- Holds a forward-looking camera in the open nose of a drone and closes the gap round it.
- Datum: the nose tip, measured aft. The nose is a shell of two halves, 1.2 mm thick, starting at 4 mm.
- Outer size at 4 mm: 15 mm to each side, 16 up and 12 down from the parting plane. At 15 mm: 27, 25 and 22.
- Camera: 16 mm barrel, 26 mm long, axis 1 mm above the parting plane. Its 20.5 mm bezel seats at 5 mm. Mass 16 g.
- Round the barrel, the space behind is free to 23 mm.
- Flight loads of 3 g; rain and dust from ahead.
- 200 needed yearly.

With a 16 g camera, fit and sealing matter more than strength. The part is a solid-looking plug that fills the nose from 5 to 15 mm. Its flank follows the inside of the shells with about 0.26 mm for adhesive, and it is bonded into the lower one before the upper one closes over it. Just before that, the upper flank gets an unbroken bead of adhesive as well: left dry, its gap would let in rain from ahead.

A 16.2 mm hole takes the barrel, and the bezel covers the joint from the front. The hole is a loose fit and holds nothing, so the bezel is bonded down with a closed ring of elastic adhesive. That carries the camera's 0.5 N at 3 g and keeps the rain out.

The nose widens steeply, so a plug cut off square at the back would end in a thin, sharp rim. I stop the flare at 13.5 mm and carry the outline straight back for another 1.5 mm, which gives the rim a land.

It is printed in ASA, like the shells, so one adhesive suits all three. Fine layers keep the curved flank close to the shell, and a light infill is enough.

The model, in CadQuery:

```python
"""Camera mount."""

import math
import cadquery as cq

SEAM = 0.154  # bond line between two skins
BOND = 0.16  # bond line between a skin and what lies inside it
HULL = [  # station aft of the nose tip, half width, height above and depth below the parting plane, fullness of the belly
    (4, 15, 16, 12, 2.1), (15, 27, 25, 22, 2.1), (35, 41, 37, 33, 2.2), (70, 57, 50, 47, 2.4), (120, 73, 64, 60, 2.8),
    (180, 84, 77, 70, 3.2), (250, 89, 86, 77, 3.4), (330, 88, 90, 80, 3.5), (410, 83, 89, 79, 3.5), (500, 74, 84, 75, 3.5),
    (600, 63, 76, 67, 3.4), (700, 53, 66, 58, 3.2), (800, 44, 56, 49, 3), (900, 36, 46, 40, 2.7), (1000, 29.5, 36, 32, 2.5),
    (1100, 25, 27.5, 26, 2.2), (1186, 23.5, 23.5, 23.5, 2)]
WALL, DRAFT = 1.2, 1.5
LINING = WALL + BOND
CAMERA_Z = 1
CAMERA_Y = 5
CAMERA_BARREL = 16


def curve(points):
    return cq.Edge.makeSpline([cq.Vector(*p) for p in points], parameters=list(range(len(points))))


def ring(*sides):
    """A closed wire through runs of points; gaps between the runs are bridged straight."""
    edges = []
    for run, after in zip(sides, sides[1:] + sides[:1]):
        if len(run) > 1:
            edges.append(curve(run))
        if math.dist(run[-1], after[0]) > 1e-6:
            edges.append(cq.Edge.makeLine(cq.Vector(*run[-1]), cq.Vector(*after[0])))
    return cq.Wire.assembleEdges(edges)


def hull_row(y):
    u, us = math.sqrt(y + 2), [math.sqrt(row[0] + 2) for row in HULL]
    k = min(max(sum(v <= u for v in us) - 1, 0), len(us) - 2)

    def slope(j, i):
        a, b = ((HULL[m + 1][i] - HULL[m][i]) / (us[m + 1] - us[m]) for m in (min(max(j - 1, 0), len(us) - 3), min(j, len(us) - 2)))
        return (a + b) / 2 if j < len(us) - 1 else (3 * b - a) / 2

    h = us[k + 1] - us[k]
    t = (u - us[k]) / h
    return [(1 + 2 * t) * (1 - t) ** 2 * HULL[k][i] + t * t * (3 - 2 * t) * HULL[k + 1][i]
            + h * t * (1 - t) * ((1 - t) * slope(k, i) - t * slope(k + 1, i)) for i in range(1, 5)]


def depth(x, y, z):
    """How far a point lies under the fuselage's outer face."""
    side, step, lean = (1 if z >= 0 else -1), 0.05, math.tan(math.radians(DRAFT))

    def reach(x, y, z):
        w, top, keel, n = hull_row(y)
        h, n = (top, 2 + (n - 2) / 5) if side > 0 else (keel, n)
        return (abs(x / (w - lean * side * z)) ** n + abs(z / h) ** n) ** (1 / n)

    r = reach(x, y, z)
    return (1 - r) * step / math.hypot(reach(x + step, y, z) - r, reach(x, y + step, z) - r, reach(x, y, z + step) - r)


def crossing(inside, near, far):
    """Where inside() stops being true between near and far."""
    for _ in range(22):
        mid = (near + far) / 2
        near, far = (mid, far) if inside(mid) else (near, mid)
    return near


def on_hull(start, way, inset=0):
    def at(t):
        return tuple(a + t * b for a, b in zip(start, way))
    return at(crossing(lambda t: depth(*at(t)) > inset, 0, 110))


def hull_arc(y, side, inset, rim=SEAM / 2):
    w, top, keel, _ = hull_row(y)
    turns = [math.pi * k / 20 for k in range(21)]
    return [on_hull((0, y, side * rim), cq.Vector(w * math.cos(a), 0, side * (top if side > 0 else keel) * math.sin(a)).normalized().toTuple(), inset) for a in turns]


def stations(y0, y1):
    a, b = math.sqrt(y0 + 2), math.sqrt(y1 + 2)
    count = max(4, round((b - a) / 0.85))
    return [(a + (b - a) * k / count) ** 2 - 2 for k in (*range(count), count - 0.5, count)]


def hull_plug(y0, y1, inset=LINING):
    return cq.Solid.makeLoft([ring(hull_arc(y, 1, inset), hull_arc(y, -1, inset)[::-1]) for y in stations(y0, y1)])


mount = cq.Workplane(obj=hull_plug(CAMERA_Y, CAMERA_Y + 8.5, LINING + 0.1))
land = cq.Solid.extrudeLinear(mount.faces(">Y").val(), cq.Vector(0, 1.5, 0))  # a land in place of a feather edge
barrel = (
    cq.Workplane("XZ", origin=(0, CAMERA_Y, CAMERA_Z))
    .circle(CAMERA_BARREL / 2 + 0.1)
    .extrude(20, both=True)
)

result = mount.union(cq.Workplane(obj=land)).cut(barrel)
```
